When a two-wheeled robot falls on its back, two of these must land before its upper circuit board does. The datum is the board's rear edge at its top face: the board is 1.6 mm thick, with a hole for an M2 bolt 5 mm in front of the edge, and the axle of the 66 mm tyres lies 30 mm in front and 72 mm below. The robot should come to rest about 71° from upright, where the floor pushes each piece with 65 N, forward and 19° upward, and the board carries soldered parts, so it should bend as little as possible; 400 pieces a year.

The push should pass close to the board. A nose 26 mm behind the edge and about 13 mm below it meets the floor at the wanted angle, and the push then passes 1.8 mm from the board's middle at the bolt: 65 × 1.8 = 117 N mm. The shank lies against the board's edge, which takes the forward push, so the small bolt is spared most of it.

The shank is 8 mm deep and 5 mm thick. Just under the board the push bends it with about 260 N mm, or 5 MPa, low for PETG. The fin is printed on its side, so that the fall bends it along the layers.

A lug, 9 mm long and 9 mm high, sits on the board with the bolt upright through it. The nose is rounded to 6 mm, so that it can slide on the table without digging in, and large fillets join nose and shank.

The part in CadQuery (millimetres):

```python
"""Rear tab. A fin: its lug is bolted on the power deck, and its shank lies against the deck's rear edge."""

import cadquery as cq

BOARD_T = 1.6
M2_CLEAR = 2.4
CHASSIS_TOP = 67
DECK_Z = CHASSIS_TOP + BOARD_T
POST_L = 35
POWER_Z = DECK_Z + POST_L
HOLDER_Z = POWER_Z + BOARD_T
POWER_L = 60
TAB_T = 5
TAB_TIP_Z = 81
TAB_REACH, TAB_TOP_Z = 26, 100.5
TAB_W, TAB_TIP_W, TAB_SWEEP, TAB_KNEE_Z, TAB_NOSE_Z, TAB_NOSE_R = 8, 7, 6, 97, 91, 6
TAB_LUG_L, TAB_LUG_H, TAB_SCREW_Y = 9, 9, 25


knee, tip, nose, top = (z - HOLDER_Z for z in (TAB_KNEE_Z, TAB_TIP_Z, TAB_NOSE_Z, TAB_TOP_Z))
tab = (
    cq.Workplane("YZ")
    .polyline([(-TAB_LUG_L, 0), (0, 0), (0, knee), (TAB_SWEEP, tip), (TAB_SWEEP + TAB_TIP_W, tip), (TAB_REACH, nose), (TAB_REACH, top), (TAB_W, top), (TAB_W, TAB_LUG_H), (-TAB_LUG_L, TAB_LUG_H)])
    .close()
    .extrude(TAB_T / 2, both=True)
)
tab = tab.edges("|X and <Z").fillet(2.5)
tab = tab.edges("|X and >Y").fillet(TAB_NOSE_R)
tab = (
    tab.edges("|X")
    .edges(cq.selectors.BoxSelector((-TAB_T, TAB_W - 0.01, knee), (TAB_T, TAB_W + 0.01, TAB_LUG_H + 1)))
    .fillet(TAB_NOSE_R)
)
tab = tab.edges("|X").edges(cq.selectors.NearestToPointSelector((0, 0, knee))).fillet(15)

screw = cq.Workplane("XY", origin=(0, TAB_SCREW_Y - POWER_L / 2, 0)).circle(M2_CLEAR / 2).extrude(TAB_LUG_H)

result = tab.cut(screw)
```
